Two battery packs ride in the nose of the drone, and they need a floor. Take x from the mid-plane and y aft.

Both packs are 210 mm long, from y = -310 to -100. The 5.1 kg one covers x = -78 to 22, the 2.8 kg one x = 22 to 78. Straps 25 mm wide pass round packs and floor together at y = -256 and -170. Upright stops, 4 mm thick, stand across the floor centred at y = -314 and -96; each has two tabs, 36 mm wide, at x = ±45. Below, the floor rests on cross members at y = -296 and -117. A bulkhead stands on it from y = -52 to -48.

A hard landing is 3 g, so 232 N on the floor. It goes in through a hatch 170 mm wide. Sixty a year, in a compartment that can get damp.

A flat panel with slots is a laser job, so I use 4 mm birch plywood, varnished against damp. It is light, and it glues well to the cross members.

The panel is 156 mm wide, exactly the two packs, so the straps pull straight down its edges. It runs from y = -326 to -42, which puts both stops and the bulkhead on it. Corners have an 8 mm radius. Four slots of 36.2 × 4.2 mm take the stops' tabs with 0.2 mm of play.

The longest span is 179 mm. With 232 N spread over 210 mm, the moment is 1.1 × 179² / 8 = 4.4 N m. Four 30 mm holes lie on the strap lines under the packs and leave 96 mm of width, so stress is 4,400 / 256 = 17 MPa at most. Birch plywood takes that with the face grain along the floor.

The model, in CadQuery:

```python
"""Battery floor."""

import cadquery as cq

FIT = 0.2
PLY = 4
FLOOR_Y0 = -326
FLOOR_Y1 = -42
PACK_Y = -205
PACK_L = 210
CRUISE_W = 100
LIFT_W = 56
PACKS_W = CRUISE_W + LIFT_W
STRAP_YS = (-256, -170)
STOP_TAB = 36
STOP_TAB_X = 45
PACK_PLAY = 2
STOP_YS = [PACK_Y + s * ((PACK_L + PLY) / 2 + PACK_PLAY) for s in (-1, 1)]

stop_slots = (
    cq.Workplane("XY")
    .pushPoints([(side * STOP_TAB_X, y) for side in (1, -1) for y in STOP_YS])
    .rect(STOP_TAB + FIT, PLY + FIT)
    .extrude(PLY)
)
strap_holes = (
    cq.Workplane("XY")
    .pushPoints([(x, y) for x in (-28, 50) for y in STRAP_YS])
    .circle(15)
    .extrude(PLY)
)

floor = (
    cq.Workplane("XY")
    .center(0, (FLOOR_Y0 + FLOOR_Y1) / 2)
    .rect(PACKS_W, FLOOR_Y1 - FLOOR_Y0)
    .extrude(PLY)
    .edges("|Z")
    .fillet(8)
    .cut(stop_slots)
    .cut(strap_holes)
)

result = floor
```
